- The part keeps a reagent trough in place on a robot's deck. A user lifts the trough in and out by hand.
- Trough: 76 x 68 mm, 26 mm high, corner radius 4 mm, about 125 g when full.
- The trough's underside lies 34 mm above the deck.
- From the holder's centre, the deck has M4 threads at x ±25, y 0, in a 10 mm plate under its 1.5 mm skin. The next holders begin 49 mm in front and 59.5 mm to the right.
- Reagents drip, and the deck is wiped with 70% ethanol.
- Yearly need: 100.

The user needs to get hold of the trough, yet it mustn't tip when it is knocked. So it gets a low rim all round and a tall post at each corner.

I mill the holder from black acetal, which takes drips and ethanol without a coating. At 86 x 78 mm it keeps 10 mm from the holder in front. The pocket, 76.8 x 68.8 mm, leaves 0.4 mm a side. The rim is 6 mm high. The corner posts rise 22 mm above the seat, against the trough's 26 mm, so they hold it near its top. Between them the sides are open over 64 and 56 mm, room for a thumb and fingers.

A window of 36 x 64 mm goes right through, so drips in the middle fall to the deck, where they are wiped up. The two M4 screws stand beside it in counterbores, with their heads 0.5 mm under the seat.

CAD program (CadQuery, mm):

```python
"""Trough holder."""

import cadquery as cq

CLEARANCE = 4.5  # M4 cap screws
COUNTERBORE = 8.1

SEAT = 34
TROUGH = (76, 68, 26)
STANDING = (True, True, False)

rim, top, (length, width) = SEAT + 6, SEAT + 22, (side + 10 for side in TROUGH[:2])

pocket = (
    cq.Workplane("XY", origin=(0, 0, SEAT))
    .box(TROUGH[0] + 0.8, TROUGH[1] + 0.8, top - SEAT, centered=STANDING)
    .edges("|Z").fillet(4.2)
)
# a post is left at each corner
gap_plane = cq.Workplane("XY", origin=(0, 0, rim))
gaps = gap_plane.box(length - 22, width, top - rim, centered=STANDING).union(
    gap_plane.box(length, width - 22, top - rim, centered=STANDING)
)
window = (
    cq.Workplane("XY")
    .box(36, TROUGH[1] - 4, top, centered=STANDING)
    .edges("|Z").fillet(7)
)

holder = (
    cq.Workplane("XY")
    .box(length, width, top, centered=STANDING)
    .edges("|Z").fillet(4)
    .cut(pocket)
    .cut(gaps)
    .cut(window)
    .copyWorkplane(cq.Workplane("XY", origin=(0, 0, SEAT)))
    .pushPoints([(-25, 0), (25, 0)])
    .cboreHole(CLEARANCE, COUNTERBORE, 4.5)
)

result = holder
```
